Gripper air at 4 bar crosses a robot's last joint through the middle of a spinning shaft, and this part carries it. Distances are from the wrist centre along the tool axis. The fixed wrist housing has a 2.96 mm reamed hole from 2.5 to 8.5 mm. The hollow shaft round the tube has a 3.5 mm bore and turns at up to 6000 rpm. The tool flange turns at up to 120 rpm and holds a plastic bush of 3.07 mm bore, from 60 to 66.5 mm, with an O-ring for a 3 mm shaft just before it. Yearly need: 1000.

One end is held and the other is a journal for a seal and a bush, so the tube must be straight, round and smooth. I use 304 stainless tube, sawn, tumbled and ground outside to 2.99 mm. It doesn't rust in damp shop air, and rust would cut the O-ring.

At 2.99 mm it has 0.03 mm of press in the housing's hole and 0.08 mm of play in the bush. It clears the spinning shaft by (3.5 - 2.99) / 2 = 0.25 mm all round. That is little, so the far end must be carried by the bush and can't hang free.

The length is 63.5 mm, from 2.5 to 66 mm, which ends 0.5 mm inside the bush's far face. The wall is about 0.5 mm, stiff enough to press in, and leaves a 2 mm bore open at both ends.

CAD program (build123d, mm):

```python
"""Nose air tube. z = 0 is its end in the wrist housing, 2.5 mm from the wrist centre, and +z points to the tool."""

from build123d import *

WRIST = 76
FLANGE_T = 17.5
J6_OUTPUT = WRIST - FLANGE_T
AIR_TUBE = 3
TUBE_START = 2.5
AIR_TUBE_WALL, TUBE_SLIP = 0.5, 0.01
NOSE_TUBE = J6_OUTPUT + 7.5 - TUBE_START
length = NOSE_TUBE

with BuildPart() as part:
    with BuildSketch():
        Circle((AIR_TUBE - TUBE_SLIP) / 2)
        Circle(AIR_TUBE / 2 - AIR_TUBE_WALL, mode=Mode.SUBTRACT)
    extrude(amount=length)

result = part.part
```
